This part is the backbone of a robot gripper: it hangs the body from the arm and houses a linear drive. z = 0 is its lower face, on the tool axis.
- Top: plugs into a 12.7 mm socket, 14 mm deep, whose mouth is at z = 74.3. An M4 screw enters from the side at z = 79.3, from 67.5° (angles are from x toward y).
- Bottom: sits on a bridge with M3 threads at radius 15.5, four at 45° and so on, a fifth at −90°.
- Motor: face at z = 0, 15 mm pilot 1.5 mm high, four M2 threads on a 16 mm square turned 22.5°.
- Inside: a rod with a 12 mm foot, 7 mm long, and a 6 mm stem. It travels 17 mm; the foot's top starts at z = 9.3, the stem's at 36.3.
- Outside: a disc with a 12.8 mm bore and 17 mm hub slides 17 mm up from z = 29.8. A 2.5 mm pin along y joins it to the rod, starting at z = 33.3.
- Both ends of travel need a hard stop.
- A 4 × 3 × 1.5 mm magnetic switch reads the foot at z = 6.8, from 90°.
- Load: 50 N sideways, 36 mm below z = 0. Fifty a year.

Everything here shares one axis, so the column is turned from 6061-T6 bar, then slotted and drilled.

The stem is 12.68 mm, 0.02 under its socket. The side screw threads into it and draws it against the socket's wall. The same stem guides the disc, whose hub lands on the shoulder where the stem meets the 17 mm barrel: the lower stop.

Inside, bores of 12.5 and 6.5 mm leave the rod 0.25 mm all round, so it follows its screw. The step between them, at z = 26.3, stops the foot after 17 mm.

Two 3 mm slots let the pin through and keep rod and disc from turning. They run past the pin at both ends, so the shoulders always stop first. At their upper end the push gives 50 N × 88 mm / 120 mm³ = 37 MPa, low for this alloy.

The 38 mm base is 2.5 mm thick, with a 15 mm recess to centre the motor. A flat for the switch leaves 0.75 mm of wall before the bore, which brings the switch close to its magnet.

The model, in build123d:

```python
"""Column. Carries the hand from the adapter, centres the motor, guides the disc and stops it both ways.

Heights here are 36.2 mm more than the brief's: the lower face is at COLUMN_Z.
"""

import math
from build123d import *

def way(angle):
    return Vector(math.cos(math.radians(angle)), math.sin(math.radians(angle)))


FINGERS = 8
SECTOR = 360 / FINGERS
FACETS = [SECTOR / 2 + SECTOR * k for k in range(FINGERS)]
DIAGONALS = [45, 135, 225, 315]
STROKE = 17
M2_CLEAR = 2.4
M3_CLEAR = 3.4
SHELF_R = 33.5
DISC_Z = 75
DISC_HUB_H = 9
FLOOR_T = 6
POST_R = 15
BOARD_T = 1.6
BOARD_GAP = 7
HV_BOARD_Z = FLOOR_T + BOARD_GAP
CONTROL_BOARD_Z = HV_BOARD_Z + BOARD_T + BOARD_GAP
DECK_Z = CONTROL_BOARD_Z + BOARD_T + BOARD_GAP
BOSS_H = 6
COLUMN_D, STEM_D = 17, 12.68  # the stem is 0.02 under its socket
COLUMN_Z, SHOULDER_Z = DECK_Z + BOSS_H, DISC_Z - DISC_HUB_H
BASE_R, BASE_T, BASE_SCREW_R = 19, 2.5, 15.5
CROSS_Z = 69.5
CROSS_SLOT = 3
OVERRUN = 0.5
HALL, HALL_Z, HALL_FLAT = (4, 1.5, 3), 43, 4
MOTOR_PILOT = 15
MOTOR_PILOT_H = 1.5
MOTOR_HOLES = 16
ROD_Z, ROD_L, ROD_D, ROD_PLAY = 38.5, 34, 6, 0.5  # it touches no bore, and so follows the screw
FOOT_D = 12
FOOT_L = 7
STOP_Z, BORE_TOP = ROD_Z + FOOT_L + STROKE, ROD_Z + ROD_L + STROKE + 0.5
EDGE = 0.3  # lead-in on turned pieces
ADAPTER_T = 10
ADAPTER_Z = 110.5
BOLT_CIRCLE_R = 25
STEM_DEPTH = 14
ARM_TURN = -22.5  # the side screw enters from 90 degrees further on
LOCK_WAY, LOCK_Z = way(ARM_TURN + 90), ADAPTER_Z + ADAPTER_T / 2
BAR_FOOT = COLUMN_Z + BASE_T
CUT = Mode.SUBTRACT
POST_SPOTS, BASE_SPOTS, SHELF_SPOTS, BOLT_SPOTS = ([way(angle) * radius for angle in DIAGONALS] for radius in (POST_R, BASE_SCREW_R, SHELF_R, BOLT_CIRCLE_R))
HEEL_SPOT = Vector(0, -BASE_SCREW_R)
MOTOR_SPOTS = [way(FACETS[0] + angle) * MOTOR_HOLES / math.sqrt(2) for angle in DIAGONALS]


def drill_point(d):
    return d / 2 / math.tan(math.radians(59))


def turned(profile):
    """The solid of revolution of a profile of (radius, z)."""
    with BuildPart() as part:
        with BuildSketch(Plane.XZ):
            Polygon(*profile, align=None)
        revolve(axis=Axis.Z)
    return part.part


def column_profile():
    """The outside from the top down, as (radius, z)."""
    stem, barrel, top = STEM_D / 2, COLUMN_D / 2, ADAPTER_Z + STEM_DEPTH
    return [(stem - 2 * EDGE, top), (stem, top - 2 * EDGE), (stem, SHOULDER_Z), (barrel, SHOULDER_Z), (barrel, BAR_FOOT + 2 * EDGE), (barrel + 2 * EDGE, BAR_FOOT),
            (BASE_R - EDGE, BAR_FOOT), (BASE_R, BAR_FOOT - EDGE), (BASE_R, COLUMN_Z)]


pilot, wide, narrow, seat = MOTOR_PILOT / 2, (FOOT_D + ROD_PLAY) / 2, (ROD_D + ROD_PLAY) / 2, COLUMN_Z + MOTOR_PILOT_H + EDGE
with BuildPart() as part:
    add(turned([(0, ADAPTER_Z + STEM_DEPTH), *column_profile(), (pilot + EDGE, COLUMN_Z), (pilot, COLUMN_Z + EDGE), (pilot, seat), (wide, seat),
                (wide, STOP_Z), (narrow, STOP_Z), (narrow, BORE_TOP), (0, BORE_TOP + drill_point(2 * narrow))]))
    with BuildSketch(Plane.XZ):
        with Locations((0, CROSS_Z + STROKE / 2)):
            SlotCenterToCenter(STROKE + 2 * OVERRUN, CROSS_SLOT, rotation=90)
    extrude(amount=COLUMN_D, both=True, mode=CUT)
    with Locations((0, COLUMN_D / 2, HALL_Z)):
        Box(COLUMN_D, 2 * HALL[1], HALL_FLAT, mode=CUT)
    with Locations(Plane((0, 0, LOCK_Z), z_dir=LOCK_WAY)):
        Cylinder(2, COLUMN_D, mode=CUT)
    with BuildSketch(Plane.XY.offset(COLUMN_Z)):
        with Locations(*BASE_SPOTS, HEEL_SPOT):
            Circle(M3_CLEAR / 2)
        with Locations(*MOTOR_SPOTS):
            Circle(M2_CLEAR / 2)
    extrude(amount=BASE_T, mode=CUT)

result = part.part
```
